- This deck closes the body of a small folding quadcopter, clamps its four arms and carries the flight electronics.
- Datum: centre of the underside, x lengthwise.
- Arm pivots: M3 screws at x ±27, y ±17. Each arm has a second M3 screw 12 from its pivot, which swings with it from 0° to 50° off x, outward.
- The arm roots slide on the underside. Each screw bears on top through a 7 mm washer with up to 25 N.
- Above sits a 36.5 mm square plate with M3 holes at 30.5 × 30.5, centred. Its screws are driven from above while the underside is out of reach.
- Under that plate must fit a receiver 16 × 11 and 2.8 high, and nuts hanging 2 mm down.
- An 8 mm wide plug and two aerial leads come up near x −25.
- Quantity: 50 a year.

The arms rub on the underside, so that face should be the smoothest. I print the deck in PLA with it on the bed and the bosses upward; 50 pieces justify no tool.

The plate is 1.8 mm thick. Lobes of 18 mm radius about the pivots support the washers, which reach 15.5 mm out. Slots 3.3 mm wide let the second screws swing through 50°.

Four bosses 3.8 mm high carry the square plate and leave 1 mm above the receiver. Ribs join them in pairs. Since nobody can hold a nut from below, hexagonal pockets 5.8 mm across and 1.2 mm deep keep the M3 nuts from turning. The pockets open downward, so each nut is glued in with a drop at its rim, clear of the thread, before the deck goes on; otherwise it would fall out, or the screw would push it out. Two steps of straight bridges close each pocket, so it prints without support.

A 12.5 mm round opening at x −25 passes the plug and the aerials. A matching one lies at +25.

The part in CadQuery (millimetres):

```python
"""Upper frame."""

from math import cos, degrees, radians, sin, sqrt
import cadquery as cq

M3 = 3
M3_CLEAR = 3.3
LEAD_IN = 0.3
HINGE_X, HINGE_Y = 27, 17
BOOM_ANGLE = 50  # open, from the long axis; folded, a boom lies along that axis
SLOT_R = 12  # hinge to slot screw
CORNERS = [(1, 1), (-1, 1), (-1, -1), (1, -1)]
LAYER = 0.15  # of the print: plates, recesses and pockets are whole numbers of layers
PLATE_T, PLATE_CHAMFER = 1.8, 1
LOBE_R = 18
WAIST_L, WAIST_W = 79, 59
LARGE_PATTERN = 30.5
TOP_BOSS_D, TOP_BOSS_H, TOP_RIB_T = 6, 3.8, 1.4
BEAD_X, BEAD_H = 16.2, 0.3
NUT_POCKET, NUT_POCKET_W = 1.2, 5.8  # for an ISO 4032 M3 nut
TOP_HOLE_D, TOP_HOLE_X = 12.5, 25
TOP_SLOT_L, TOP_SLOT_W, TOP_SLOT_YS = 19, 6, (7.75, 22)


def square(pitch):
    """The four places of a square hole pattern."""
    return [(sx * pitch / 2, sy * pitch / 2) for sx, sy in CORNERS]


def plate_outline():
    return (
        cq.Sketch()
        .rect(WAIST_L, WAIST_W)
        .push([(sx * HINGE_X, sy * HINGE_Y) for sx, sy in CORNERS])
        .circle(LOBE_R)
        .reset()
        .clean()
    )


def hinge_holes():
    """Pivot holes and curved slots. A slot's inner end meets its screw when the boom is folded."""
    play = degrees((M3_CLEAR - M3) / 2 / SLOT_R)
    middle = (play + BOOM_ANGLE) / 2
    inner, outer = SLOT_R - M3_CLEAR / 2, SLOT_R + M3_CLEAR / 2

    def around_hinge(r, angle):
        return (HINGE_X + r * cos(radians(angle)), HINGE_Y + r * sin(radians(angle)))

    return (
        cq.Workplane("XY")
        .moveTo(*around_hinge(inner, play))
        .threePointArc(around_hinge(inner, middle), around_hinge(inner, BOOM_ANGLE))
        .tangentArcPoint(around_hinge(outer, BOOM_ANGLE), relative=False)
        .threePointArc(around_hinge(outer, middle), around_hinge(outer, play))
        .tangentArcPoint(around_hinge(inner, play), relative=False)
        .close()
        .moveTo(HINGE_X, HINGE_Y)
        .circle(M3_CLEAR / 2)
        .extrude(PLATE_T)
        .mirror("YZ", union=True)
        .mirror("XZ", union=True)
    )


top = cq.Workplane("XY", origin=(0, 0, PLATE_T))
bridge = M3_CLEAR + 0.1

frame = (
    cq.Workplane("XY")
    .placeSketch(plate_outline())
    .extrude(PLATE_T)
    .faces(">Z")
    .edges()
    .chamfer(PLATE_CHAMFER)
    .cut(hinge_holes())
)
frame = frame.cut(
    cq.Workplane("XY")
    .pushPoints([(TOP_HOLE_X, 0), (-TOP_HOLE_X, 0)])
    .circle(TOP_HOLE_D / 2)
    .extrude(PLATE_T)
).cut(
    cq.Workplane("XY")
    .pushPoints([(0, side * y) for y in TOP_SLOT_YS for side in (1, -1)])
    .slot2D(TOP_SLOT_L, TOP_SLOT_W)
    .extrude(PLATE_T)
)

# Bosses, joined in pairs by two ribs; the receiver lies between them
rib_y = (LARGE_PATTERN + TOP_BOSS_D - TOP_RIB_T) / 2
bosses = (
    cq.Sketch()
    .push(square(LARGE_PATTERN))
    .circle(TOP_BOSS_D / 2)
    .reset()
    .push([(0, rib_y), (0, -rib_y)])
    .rect(LARGE_PATTERN, TOP_RIB_T)
    .reset()
    .clean()
)
frame = frame.union(top.placeSketch(bosses).extrude(TOP_BOSS_H))
frame = frame.union(
    top.pushPoints([(BEAD_X, 0), (-BEAD_X, 0)])
    .rect(TOP_RIB_T, LARGE_PATTERN)
    .extrude(BEAD_H)
)
frame = frame.cut(
    cq.Workplane("XY")
    .pushPoints(square(LARGE_PATTERN))
    .circle(M3_CLEAR / 2)
    .extrude(PLATE_T + TOP_BOSS_H)
)

# pockets that keep the square plate's nuts from turning
frame = frame.cut(
    cq.Workplane(cq.Plane(origin=(0, 0, 0), xDir=(0, 1, 0), normal=(0, 0, 1)))
    .pushPoints(square(LARGE_PATTERN))
    .polygon(6, 2 * NUT_POCKET_W / sqrt(3))
    .extrude(NUT_POCKET)
)
frame = (
    frame.faces("<Z")
    .edges("%LINE")
    .filter(lambda e: e.Length() < NUT_POCKET_W)  # the pockets' sides
    .chamfer(LEAD_IN)
)

# two steps of straight bridges close each pocket
pocket_ends = cq.Workplane("XY", origin=(0, 0, NUT_POCKET)).pushPoints(square(LARGE_PATTERN))
frame = frame.cut(pocket_ends.rect(NUT_POCKET_W, bridge).extrude(LAYER))
pocket_ends = cq.Workplane("XY", origin=(0, 0, NUT_POCKET)).pushPoints(square(LARGE_PATTERN))
frame = frame.cut(pocket_ends.rect(bridge, bridge).extrude(2 * LAYER))

result = frame
```
